Our air shower booth is lifted by four eyes on its roof, 1250 N each. Near each eye, two M8 bolts pull on the top sheet of a side case, which is only 1.2 mm thick. Please design the piece that leads this pull into the sheet's flanges.

Measured from the outside of the booth-side flange, the bolts stand at 56.8 and 236.8 mm. The opposite flange's outside is at 295.6. Between the two bends the sheet is flat for 290.7 mm. The flanges hang down 35 mm on the booth's side and 25 mm on the other, counted from the sheet's top.

The bolts go in from below, each with a 16 mm washer and a 13 mm hexagon head, and need room for a socket. Case and roof are welded frames, so a bolt may be off by 1.5 mm any way. There are four places per booth, which makes 1,200 a year.

The piece is a short beam from flange to flange, with two bolts pulling on it. Each takes 1250 / 2 = 625 N, up to 56 mm from an end, so the bending is 625 x 56 = 35 N m.

The thin sheet can't carry that: even a strip 100 mm wide has a section modulus of 100 x 1.21² / 6 = 24 mm³, which would mean 1400 MPa. A channel 50 wide and 23 deep in 3.42 mm stainless 304 has about 820 mm³ across a bolt hole, and sees roughly 40 MPa.

It is 290 mm long, so it fills the flat between the bends and its ends come next to both flanges for welding. At 23 deep, its legs stay within the shorter flange.

The web lies against the sheet and the legs hang down. Between the bends about 34 mm stays flat, enough for washer and socket. The holes are 11 mm, which gives the M8 bolts their 1.5 mm all round. Laser cutting and two bends make it.

The holes stand 54 mm from the booth's end and 56 mm from the other, so a cleat welded in the wrong way round puts them 2 mm off, and the bolts have only 1.5 mm. A mark therefore shows the booth's end: a line 10 mm long, etched by the laser across the web's underside, where the welder sees it. It lies 15 mm from the end, clear of the weld and the washer.

The model, in build123d:

```python
"""Case cleat. Leads the pull of two roof bolts into the flanges of the case's top.

x = 0 is midway between the flanges, 147.8 mm from the outside of each, and the booth is toward -x. The sheet's underside is z = 0.
"""

import math
from build123d import *

SKIN = 1.21
THICK = 3.42
WIDE = {4: 5, 5: 6.5, 6: 7.5, 8: 11, 12: 16}  # clearance holes that meet a welded frame
TAPE_SET = 2
CASE_W = 300
CLEAT_W, CLEAT_H, CLEAT_R = 50, 23, 4.5  # the channels that the booth is lifted by
ANCHOR_Y = 560
CASE_BOLTS = [(x, y) for x in (-90, 90) for y in (-ANCHOR_Y, ANCHOR_Y)]  # about the middle of a case
LIP_X = SKIN + TAPE_SET
SKIN_X = CASE_W - SKIN
FRAME_W = SKIN_X - LIP_X
FRAME_X = (SKIN_X + LIP_X) / 2
MARK_L, MARK_W, MARK_DEEP, MARK_IN = 10, 0.5, 0.1, 15  # an etched line, and its distance from the booth's end


def sheet_section(points, t, radii=None):
    """The section of a bent sheet. The points are the sharp corners of one face, and the metal lies to their left."""
    points = [Vector(*p) for p in points]
    ways = [(b - a).normalized() for a, b in zip(points, points[1:])]
    lefts = [Vector(-w.Y, w.X) for w in ways]
    with BuildSketch() as section:
        with BuildLine():
            for face in (0, t):
                last = points[0] + lefts[0] * face
                for k, corner in enumerate(points[1:-1]):
                    inner = radii[k] if radii else t
                    reach = inner + t if ways[k].cross(ways[k + 1]).Z > 0 else -inner
                    middle = (lefts[k] + lefts[k + 1]).normalized()
                    centre = corner + middle * (reach / middle.dot(lefts[k]))
                    arc = [centre + way * (face - reach) for way in (lefts[k], middle, lefts[k + 1])]
                    Line(last, arc[0])
                    ThreePointArc(*arc)
                    last = arc[2]
                Line(last, points[-1] + lefts[-1] * face)
            for k in (0, -1):
                Line(points[k], points[k] + lefts[k] * t)
        make_face()
    return section.sketch


def cut_edges(part, t):
    """The edges round the outline of a bent sheet, on both its faces."""
    cut = [face for face in part.faces() if any(math.isclose(edge.length, t) for edge in face.edges())]
    return [edge for face in cut for edge in face.edges() if not math.isclose(edge.length, t)]


def fold(plane, points, t, length, radii=None, edge_break=0):
    """A length of bent sheet, half of it to each side of the plane."""
    if edge_break:
        with BuildPart() as strip:
            fold(plane, points, t, length, radii)
            chamfer(cut_edges(strip.part, t), edge_break)
        add(strip.part)
    else:
        extrude(plane.offset(-length / 2) * sheet_section(points, t, radii), length, dir=plane.z_dir)


def cleat(length):
    """A channel along x that hangs under z = 0."""
    half = CLEAT_W / 2
    fold(Plane.YZ, [(half, -CLEAT_H), (half, 0), (-half, 0), (-half, -CLEAT_H)], THICK, length, [CLEAT_R] * 2)


def holes(plane, spots, d, reach=5):
    """Round holes at the spots of a plane, as deep as the reach to each side of it."""
    with Locations(*[plane * Pos(*spot) for spot in spots]):
        Cylinder(d / 2, 2 * reach, mode=Mode.SUBTRACT)


with BuildPart() as channel:
    length = math.floor(FRAME_W - 4 * SKIN)
    cleat(length)
    holes(Plane.XY, [(x + CASE_W / 2 - FRAME_X, 0) for x, y in CASE_BOLTS if y > 0], WIDE[8])
    with Locations((MARK_IN - length / 2, 0, -THICK)):
        Box(MARK_W, MARK_L, 2 * MARK_DEEP, mode=Mode.SUBTRACT)  # shows the welder which end goes toward the booth

result = channel.part
```
